- Purpose: close a drone's power-board bay from below against spray and hosing, and hold the board up against its posts.
- z = 0 is the board's underside, with x and y from its centre.
- Bay: a hexagonal opening, 164 mm across flats, in the body's underside at z = -8.4. A foam seal 3 mm wide runs round it and is squeezed to 1.2 mm.
- Board: pressed against four body posts with M3 inserts, on an 84 mm radius at 30, 150, 210 and 330 degrees.
- Two terminals hang from the board; their cable lugs reach z = -19.
- Two 6.5 mm leads leave at (40, ±18) through grommets for 10 mm holes. Small leads leave at the centre through a grommet for a 30 mm hole. All suit a 2 mm panel.
- The leg fittings on the body's underside start at x = ±87.
- Pesticide splash, 0 to 45 °C; 3,000 pieces a year.

One screw at each post does two jobs here: it clamps the board and squeezes the seal. The cover's four posts rise from the flange to z = 0 and press on the board. The flange's upper face lies at z = -9.6, which leaves exactly 1.2 mm for the foam.

The flange is 172 mm across flats and 2.6 mm thick, so it backs the whole seal and stays 1 mm clear of the leg fittings. Inside it, a hexagonal tray goes down to z = -24. With a 2 mm floor, the lugs end 3 mm above it, which leaves room for the grommets' lips. The floor's thickness also suits the grommets, whose 30 mm and two 10 mm holes pass through it.

Glass-filled nylon keeps the flange stiff between screws, and the shape draws straight from a two-part mould. The tray's sides lean about 6 degrees, and inside corners are rounded to 1 mm.

CAD program (build123d, mm):

```python
"""Board cover. A tray whose flange presses the bay's seal, and whose four posts clamp the distribution board; z = 0 is the board's underside."""

import math
from build123d import *

CORE_DRAFT, DRAFT, CAST_DRAFT = (math.tan(math.radians(angle)) for angle in (0.6, 1.5, 2.5))
WALL_BLEND = 1
M3_CLEAR = 3.4
BODY_BOTTOM = -48
BAY_POSTS = [(84, angle) for angle in (30, 150, 210, 330)]  # radius, angle
BOARD_SEAT = -38
SEAL_GAP = 1.2
DECK_HOLE = 30
BOARD_T = 1.6
BOARD_FLAT = 79
TERMINAL_AT = [(26, 18), (26, -18)]  # minus and plus
LUG_REACH = 14
LUGS = [Pos(*at) for at in TERMINAL_AT]
LEAD_PORTS = [tuple((lug * Pos(LUG_REACH, 0)).position)[:2] for lug in LUGS]
COVER_DEPTH = 24
COVER_WALL = 2
COVER_SEAT = 13.6
LEAD_PORT_D = 10
COVER_RIM = BOARD_SEAT - BOARD_T - BODY_BOTTOM + SEAL_GAP
COVER_FLANGE = (86, 2.6)
CUT = Mode.SUBTRACT
ON_BASE = (Align.CENTER, Align.CENTER, Align.MIN)
UP = (0, 0, 1)


def polar(radius, angle):
    return radius * math.cos(math.radians(angle)), radius * math.sin(math.radians(angle))


def regular(sides, across_flats):
    """A regular polygon with a flat toward +x."""
    return [polar(across_flats / 2 / math.cos(math.pi / sides), (k + 0.5) * 360 / sides) for k in range(sides)]


def inset(points, by):
    """An anticlockwise polygon with every side moved inward."""
    corners = [Vector(*p) for p in points]
    inward = [Vector(0, 0, 1).cross(b - a).normalized() for a, b in zip(corners, corners[1:] + corners[:1])]
    return [tuple(c + (m + n) * (by / (1 + m.dot(n))))[:2] for c, m, n in zip(corners, inward[-1:] + inward, inward)]


def polyhedron(*rings):
    """A solid with flat sides through rings of corners."""
    sides = [[a[k - 1], a[k], b[k], b[k - 1]] for a, b in zip(rings, rings[1:]) for k in range(len(a))]
    solid = Solid(Shell([Face(Wire.make_polygon(corners)) for corners in (rings[0], *sides, rings[-1])]))
    return solid.fix()


def stack(*levels, plane=Plane.XY):
    """A solid through polygons with parallel sides, each given as (height, points)."""
    return plane * polyhedron(*[[(x, y, z) for x, y in points] for z, points in levels])


def drafted(points, start, end, draft=CORE_DRAFT, plane=Plane.XY):
    """A polygon extruded from start to end, and narrowing on the way."""
    return stack((start, points), (end, inset(points, draft * abs(end - start))), plane=plane)


def turned(*profile, axis=Axis.Z):
    """A solid of revolution from (radius, place along the axis) points."""
    out = Vector(1, 0, 0) if abs(axis.direction.X) < 0.5 else Vector(0, 1, 0)
    out = (out - axis.direction * out.dot(axis.direction)).normalized()
    return Solid.revolve(Face(Wire.make_polygon([axis.position + out * r + axis.direction * s for r, s in profile])), 360, axis)


def pin(at, way, d, length, draft=0.0):
    """A round pin or hole of diameter d at its start, narrowing along way."""
    if draft:
        return Solid.make_cone(d / 2, d / 2 - draft * length, length, Plane(at, z_dir=way))
    return Solid.make_cylinder(d / 2, length, Plane(at, z_dir=way))


def sharp_edges(solid, inside=False):
    """The edges at which a solid's faces meet in an outside corner, or in an inside one."""
    normals = {}
    for face in solid.faces():
        for edge in face.edges():
            normals.setdefault(edge, []).append(face.normal_at(edge @ 0.5))
    return ShapeList(edge for edge, (a, *b) in normals.items() if b and a.get_angle(b[0]) > 20 and (a.cross(b[0]).dot(edge % 0.5) < 0) == inside)


def blended(pocket, radius, *mouths):
    """A pocket with round corners; its edges stay sharp in the planes where it opens."""
    edges = sharp_edges(pocket)
    for mouth in mouths:
        edges = edges.filter_by(lambda edge: abs(mouth.to_local_coords(edge @ 0.5).Z) > 0.01)
    return pocket.fillet(radius, edges)


(flat, thick), tray, rim = COVER_FLANGE, regular(6, 2 * BOARD_FLAT - 22), Plane.XY.offset(-COVER_RIM)
with BuildPart() as cover:
    add(drafted(regular(6, 2 * flat), -COVER_RIM, -COVER_RIM - thick, DRAFT))
    add(blended(drafted(tray, -COVER_RIM, -COVER_DEPTH, 4 * DRAFT), COVER_WALL + WALL_BLEND, rim))
    for post in BAY_POSTS:
        add(turned((0, 0), (3.5, 0), (3.8, -COVER_RIM), (3.7, -COVER_SEAT), (0, -COVER_SEAT), axis=Axis((*polar(*post), 0), UP)))
    fillet(sharp_edges(cover.part, inside=True), WALL_BLEND)
    add(blended(drafted(inset(tray, COVER_WALL), -COVER_RIM, COVER_WALL - COVER_DEPTH, 4 * DRAFT), WALL_BLEND, rim), mode=CUT)
    add([pin((*polar(*post), -COVER_SEAT), UP, M3_CLEAR, COVER_SEAT, -CORE_DRAFT) for post in BAY_POSTS], mode=CUT)
    with Locations((0, 0, -COVER_DEPTH)):
        Cylinder(DECK_HOLE / 2, COVER_WALL, align=ON_BASE, mode=CUT)
        with Locations(*LEAD_PORTS):
            Cylinder(LEAD_PORT_D / 2, COVER_WALL, align=ON_BASE, mode=CUT)

result = cover.part
```
